Please design the base plate of a 4.6 m tall warehouse robot. All base parts stand on it; weight this low is welcome. 500 a year, dry halls.

Datum: plate centre, top face, x forward, mm.
- Wheels 200x40 at (0,±425), axle 60 up; hub discs, diameter 132, at y=±365, dip 6 below the datum.
- Casters at (±545,±365) sweep radius 82.
- Covers inside: end arcs R782, sides y=±492, corners between them R247.
- Sills welded on, outer faces y=±470.
- Downward camera at (0,0).
- 16 mm posts, welded: (398,±442) (680,±160) (210,±430) (290,±430) (-390,±420) (-680,±160) (120,±128) (445,±128).
- M8 from below: (-240,±228) (-150,±228) (-225,97.5) (-160,97.5) (-95,97.5). M6 from below: (-747,0) (-723,0).
- M8 studs from above: (-100,±365) (380,±365).
- Battery, 23 kg: M8, 224x408 about (-460,0).
- M4 rectangles: 142x74 about (150,±200) (325,-200); 142x104 (325,200); 122x44 (325,-95); 132x54 (155,-70); 132x44 (155,50); 62x39 (-365,-310); 142x84 (555,-110).
- M3: 150x110 about (325,35), plus its side midpoints.

The plate has to carry threads, take welds and keep weight low. I laser-cut it from 10 mm S235, which gives an M8 screw 1.25 diameters of thread, so no nuts are needed underneath.

The outline follows the covers 22 mm inside them: end arcs of radius 760 and sides at ±470, flush with the sills.

Each wheel gets an opening 200 x 56 mm, 8 mm clear of each side of the tyre. A second opening beside it lets the hub disc dip through.

The casters get circles of 174 mm, 5 mm clear of their sweep. Such a circle just breaks through the plate's rounded corner. Left like that, it would end in two thin points, so each opening runs out through the edge, 100 mm wide.

The posts stand in 16.1 mm holes, which place them for welding. The camera looks through an 80 mm hole. Screws from below have clearance holes; all other screw holes are tapped, the small ones drilled in a jig.

CAD program (FreeCAD, mm):

```python
"""Floor plate. Here z = 0 is its underside; the brief's datum, the top face, is at z = 10."""

import math
import FreeCAD as App
import Part
from FreeCAD import Vector

SIDES = (-1, 1)  # near, far
CLEAR = {3: 3.4, 4: 4.5, 5: 5.5, 6: 6.6, 8: 9, 10: 11, 12: 13.5, 14: 15.5}  # ISO 273 medium


def mirrored(points):
    return [(u, s * v) for u, v in points for s in SIDES]


def corners(du, dv, u=0, v=0):
    return [(u + a * du / 2, v + b * dv / 2) for a in SIDES for b in SIDES]


def shifted(points, u, v):
    return [(a + u, b + v) for a, b in points]


BASE_R, BASE_HALF, BASE_CORNER = 785, 495, 250
PLATE = 10
FRAME_INSET = 25
POST_D = 16
CASTERS = corners(1090, 730)
CASTER_TURN = 30
CASTER_WAY = 174
FRONT_POSTS, REAR_POSTS = mirrored([(398, 442), (680, 160)]), mirrored([(-390, 420), (-680, 160)])
SIDE_POSTS, HATCH_POSTS, HOOD_POSTS = [(210, 430), (290, 430)], mirrored([(120, 128), (445, 128)]), mirrored([(-240, 228), (-150, 228)])
POSTS = {"Deck post": FRONT_POSTS + mirrored(SIDE_POSTS), "Rear post": REAR_POSTS, "Hatch post": HATCH_POSTS}  # welded; those of HOOD_POSTS are screwed on from below
CHARGE_X = -735
CHARGE_SCREWS = [(-12, 0), (12, 0)]
UNITS = {"Battery": (200, 440, 180, 8, [(-460, 0)]), "Base drive": (130, 90, 40, 4, [(150, -200), (150, 200), (325, -200)]),
         "Computer": (130, 120, 50, 4, [(325, 200)]), "Converter": (110, 60, 35, 4, [(325, -95)]), "Fuse block": (120, 70, 35, 4, [(155, -70)]),
         "Brake chopper": (120, 60, 40, 4, [(155, 50)]), "Contactor": (50, 55, 70, 4, [(-365, -310)]), "Safety controller": (130, 100, 45, 4, [(555, -110)])}
CONTROL_AT = (325, 35)
CONTROL_HOLES = corners(150, 110) + [(0, -55), (0, 55), (-75, 0), (75, 0)]
WHEEL_Y = 425
CASTER_X, ROCKER_Y = CASTERS[-1]
STOP_X = (-100, 380)
RUBBER_STOP = (40, 15, 8, 9)
LIFT_MOTOR_Y = 100
GEAR_PLATE_T = 25
GEAR_PLATE_Y = LIFT_MOTOR_Y + PLATE - GEAR_PLATE_T / 2
GEAR_PLATE_FEET = [(x, GEAR_PLATE_Y) for x in (-225, -160, -95)]
UP = Vector(0, 0, 1)


def bore(d, a, b, points=((0, 0),)):
    return [Part.makeCylinder(d / 2, b - a, Vector(u, v, a)) for u, v in points]


def patch(u0, u1, v0, v1, r=0):
    block = Part.makeBox(abs(u1 - u0), abs(v1 - v0), PLATE, Vector(min(u0, u1), min(v0, v1), 0))
    if r:
        block = block.makeFillet(r, [e for e in block.Edges if e.BoundBox.ZLength > PLATE / 2])
    return block


def unit_screws(name):
    length, width, _, screw, _ = UNITS[name]
    return corners(length + 3 * screw, width - 4 * screw)


def base_plan(inset):
    r, half, corner = BASE_R - inset, BASE_HALF - inset, BASE_CORNER - inset
    # centre of the corner arc, tangent to the straight side and to the big circle
    v = half - corner
    u = math.sqrt((r - corner) ** 2 - v ** 2)
    start = math.atan2(v, u)
    middle = (start + math.pi / 2) / 2
    x1, y1 = r * math.cos(start), r * math.sin(start)
    xm, ym = u + corner * math.cos(middle), v + corner * math.sin(middle)

    def arc(*points):
        return Part.Arc(*[Vector(x, y, 0) for x, y in points]).toShape()

    return Part.Face(Part.Wire([
        arc((x1, -y1), (r, 0), (x1, y1)),
        arc((x1, y1), (xm, ym), (u, half)),
        Part.LineSegment(Vector(u, half, 0), Vector(-u, half, 0)).toShape(),
        arc((-u, half), (-xm, ym), (-x1, y1)),
        arc((-x1, y1), (-r, 0), (-x1, -y1)),
        arc((-x1, -y1), (-xm, -ym), (-u, -half)),
        Part.LineSegment(Vector(-u, -half, 0), Vector(u, -half, 0)).toShape(),
        arc((u, -half), (xm, -ym), (x1, -y1)),
    ]))


plate = base_plan(FRAME_INSET).extrude(UP * PLATE)

for s in SIDES:  # wheel and hub openings
    plate = plate.cut(patch(-100, 100, s * (WHEEL_Y - 28), s * (WHEEL_Y + 28), 6))
    plate = plate.cut(patch(-62, 62, s * (ROCKER_Y - 28), s * WHEEL_Y, 6))
for x, y in CASTERS:  # the casters' openings run out at the corners
    turn = math.copysign(90 - math.copysign(CASTER_TURN, x), y)
    way = patch(0, CASTER_WAY, -50, 50).rotated(Vector(0, 0, 0), UP, turn).translated(Vector(x, y, 0))
    plate = plate.cut(Part.makeCylinder(CASTER_WAY / 2, PLATE, Vector(x, y, 0)))
    plate = plate.cut(way)

holes = bore(80, 0, PLATE)  # the floor camera looks through
holes += bore(POST_D + 0.1, 0, PLATE, [p for points in POSTS.values() for p in points])
holes += bore(RUBBER_STOP[2], 0, PLATE, mirrored([(x, ROCKER_Y) for x in STOP_X]))
holes += bore(CLEAR[8], 0, PLATE, HOOD_POSTS + GEAR_PLATE_FEET)
holes += bore(CLEAR[6], 0, PLATE, shifted(CHARGE_SCREWS, CHARGE_X, 0))
holes += bore(3, 0, PLATE, shifted(CONTROL_HOLES, *CONTROL_AT))
for name, (*_, screw, places) in UNITS.items():
    holes += bore(screw, 0, PLATE, [p for place in places for p in shifted(unit_screws(name), *place)])
plate = plate.cut(holes)

result = plate.removeSplitter()
Part.show(result)
```
